The front of a truck's overhead guard is open between its two side walls and needs a closing strip that also ties the walls together. Measured from the drive end (x), centre line (y) and floor (z), the walls' inner faces are at y = ±629. Their front edges are raked 42 degrees and end at x = 590, z = 2198. The right one passes x = 502 at z = 2100 and runs on below; the left one (y = +629) starts at x = 509, z = 2108. A roof plate lies between them at z = 2186 to 2196; its front edge bows out to x = 680 in the middle. The mast's hoses come back as far as x = 859. The strip may get knocks but doesn't hold up the roof, and it must not stand above z = 2198. Quantity: 300 a year.

A straight strip from wall to wall would cut across the roof plate, which stands 90 mm further forward in the middle. So the strip bows out, as three flats joined by two gentle bends of 400 mm radius. Its middle is 92 mm forward, measured square to the rake. At the top that puts it near x = 710, in front of the plate and well short of the hoses.

It leans at the same 42 degrees as the walls' edges, so its ends lie along them and can be welded there. The right end meets its wall over the whole height; at the left end the lowest 8 mm of the outside hang free below the wall, and the weld is that much shorter. The steel is 6 mm S355, stiff enough to tie the walls and take a knock. The blank is laser-cut flat and rolled. Since the strip leans and bends at once, its edges are curved in the flat, so that on the outside they come out level at z = 2100 and 2194. The leaning thickness adds 4 mm at the top, so the inner edge just reaches the limit of 2198.

The part in CadQuery (millimetres):

```python
"""Roof brow."""

import math
import cadquery as cq

HALF, GUARD_Z = 635, 2198
PILLAR_T = 6
ROOF_TIP = 590
ROOF_RAKE = 42

BAND_Z = 2100
BROW = [(0, -HALF + PILLAR_T), (92, -330), (92, 330), (0, HALF - PILLAR_T)]  # square to the rake

a = math.radians(ROOF_RAKE)
up, out, tip = (
    cq.Vector(math.sin(a), 0, math.cos(a)),
    cq.Vector(math.cos(a), 0, -math.sin(a)),
    cq.Vector(ROOF_TIP, 0, GUARD_Z),
)

profile = cq.Sketch().polygon([*BROW, BROW[0]]).vertices(">X").fillet(400 + PILLAR_T)
band = cq.Workplane(origin=(0, -700, BAND_Z)).box(1000, 1400, GUARD_Z - 4 - BAND_Z, centered=False)
block = (
    cq.Workplane(cq.Plane(tip - up * 300, out, up))
    .placeSketch(profile)
    .extrude(600)
    .intersect(band)
)

# The front faces of the block, thickened inward
faces = block.faces().filter(lambda f: f.normalAt().dot(out) > 0.8).vals()
sheets = [cq.Solid.makeSolid(f.thicken(-PILLAR_T).Shells()[0]) for f in faces]
brow = cq.Workplane().newObject(sheets).combine()

result = brow
```
